A floating stage travels between two aluminium arms that move along with it. If the arms are stopped suddenly, the stage runs on and its plastic bumper hits an arm. We need a cushion for the arm's inner face.

- Arm face: flat, 32 mm high, and free for 540 mm from the arm's tip.
- Bumper: acetal, 580 mm long, parallel to the arm and 7 mm from it. It covers the arm's full height.
- In normal use the stage turns by up to 0.2° about its tether pin, which stands 18 mm beyond one end of the bumper, so the bumper's other end swings about 2 mm. The cushion must not be touched then; leave at least 3 mm.
- The stage slides 550 mm lengthwise past the arm, so the cushion should be long. The bumper's end by the pin runs from 10 mm short of the arm's tip to 540 mm past it.
- Worst push: about 1.5 kN, for a few hundredths of a second.
- Twenty a year.

There are 7 mm between bumper and arm, and 3 mm must stay free, so at most 4 mm is left for rubber. A 3 mm strip leaves a gap of 4 mm, twice the 2 mm or so that the bumper swings in use.

The strip is 500 mm long and starts 6 mm from the arm's tip, so it faces at least part of the bumper over 534 of the stage's 550 mm of travel. In the last 16 mm, at the tip, the bumper misses it. At 24 mm it stays 4 mm inside the arm's edges, where a bond would start to peel. If the whole strip is hit, 1.5 kN over 500 × 24 mm is 0.13 MPa. If the stage arrives askew and only 50 mm touches, it is 1.3 MPa, which rubber still stands for a short blow. With the bumper's end close to the tip, still less can touch: 20 mm would take 3.1 MPa, so look the strip over after a blow there.

It is cut from NBR sheet and glued on. Screws would need heads in the very face that gets hit. The corners have 3 mm radii so that they don't lift.

CAD program (FreeCAD, mm):

```python
"""Arm pad. Catches the carrier's side bumper in an overrun along Y."""

import FreeCAD as App
import Part
from FreeCAD import Vector

ARM_PAD = dict(l=500, h=24, t=3)

l, h, t = ARM_PAD["l"], ARM_PAD["h"], ARM_PAD["t"]

strip = Part.makeBox(l, t, h, Vector(-l / 2, -t / 2, -h / 2))
corners = [e for e in strip.Edges if e.BoundBox.YLength > t / 2]
strip = strip.makeFillet(3, corners)

result = strip
Part.show(result)
```
